A slow spindle turns small work under a glue needle. Design the chuck between them; 300 a year.

Datum: the spindle's shoulder, 12 mm in diameter, on its axis, measuring forward. From the shoulder a nose of 7.96 mm diameter runs 10 mm forward. From 1 mm on it has a flat, 3.4 mm from the axis, which faces up when the spindle is at home. The work comes on round shanks of 8 mm, in line with the spindle, and is changed by hand with a hex key from the right.

A fixed shelf starts 24 mm forward and reaches up to 8 mm below the axis. The work passes over it; the chuck and its screws must stay behind it. During gluing the needle's slide comes down to 47 mm above the axis, so they must also stay within a radius of 45 mm.

The work weighs up to 0.5 kg. The spindle gives 0.6 N m running and turns at 60 rpm. UV glue may drip on the piece.

Nose and shank are nearly the same size, so one 8 mm bore right through takes both and keeps them in line. The nose fills 10 mm of it and leaves 12 mm for the shank.

The body is a bar of 6061-T6, 54 x 22 mm and 22 mm long, 2 mm short of the shelf. Its corners sweep a radius of 29 mm. Its outline is symmetrical about the axis, so its own weight hardly loads the motor as it turns.

An M4 set screw 5 mm from the back bears on the nose's flat, so the drive doesn't rest on friction alone. A second M4, 5 mm from the front, clamps the shank from the right end. Only the inner 12 mm of its hole is threaded; the outer 11 mm is drilled clear, which saves turns and guides the key. Both bore mouths are chamfered. The edge threads are tapped in a jig and the holder is anodised.

The part in build123d (millimetres):

```python
"""Holder. Origin: the middle of its back, which meets the spindle's shoulder. z points forward and y up, so UP here is forward and BACK is up."""

from build123d import *

UP = (0, 0, 1)
DOWN = (0, 0, -1)
RIGHT = (1, 0, 0)
BACK = (0, 1, 0)
PITCH = {3: 0.5, 4: 0.7, 5: 0.8, 6: 1.0}
CLEARANCE = {3: 3.4, 4: 4.5, 5: 5.5, 6: 6.6, 8: 8.5}
LEAD_IN = 0.5
HOLDER_W, HOLDER_S, HOLDER_BORE, HOLDER_SCREW, HOLDER_THREAD = 54, 22, 8, 5, 12


def facing(way, points):
    return [Plane(point, z_dir=way).location for point in points]


def block(x0, x1, y0, y1, z0, z1, mode=Mode.ADD):
    with Locations(((x0 + x1) / 2, (y0 + y1) / 2, (z0 + z1) / 2)):
        Box(abs(x1 - x0), abs(y1 - y0), abs(z1 - z0), mode=mode)


def rod(d, z0, z1, mode=Mode.ADD):
    with Locations((0, 0, (z0 + z1) / 2)):
        Cylinder(d / 2, abs(z1 - z0), mode=mode)


def taper(d0, d1, z0, z1, mode=Mode.ADD):
    with Locations((0, 0, (z0 + z1) / 2)):
        Cone(d0 / 2, d1 / 2, z1 - z0, mode=mode)


def drilled(places, d, depth):
    with Locations(*places):
        rod(d, -depth, 0, Mode.SUBTRACT)


def chamfered(places, d, depth, mouth):
    with Locations(*places):
        rod(d, -depth, 0, Mode.SUBTRACT)
        taper(d, mouth, (d - mouth) / 2, 0, Mode.SUBTRACT)


def bored(places, d, depth):
    chamfered(places, d, depth, d + 2 * LEAD_IN)


def tapped(places, m, depth, blind=False):
    drilled(places, m, depth)
    if blind:
        drilled(places, m - PITCH[m], depth + 3 * PITCH[m])


with BuildPart() as holder:
    block(-HOLDER_W / 2, HOLDER_W / 2, -HOLDER_S / 2, HOLDER_S / 2, 0, HOLDER_S)
    bored(facing(UP, [(0, 0, HOLDER_S)]) + facing(DOWN, [(0, 0)]), HOLDER_BORE, HOLDER_S)
    tapped(facing(BACK, [(0, HOLDER_S / 2, HOLDER_SCREW)]), 4, HOLDER_S / 2)
    clamp = facing(RIGHT, [(HOLDER_W / 2, 0, HOLDER_S - HOLDER_SCREW)])  # the screw that clamps the work, from the right
    tapped(clamp, 4, HOLDER_W / 2)
    drilled(clamp, CLEARANCE[4], (HOLDER_W - HOLDER_BORE) / 2 - HOLDER_THREAD)

result = holder.part
```
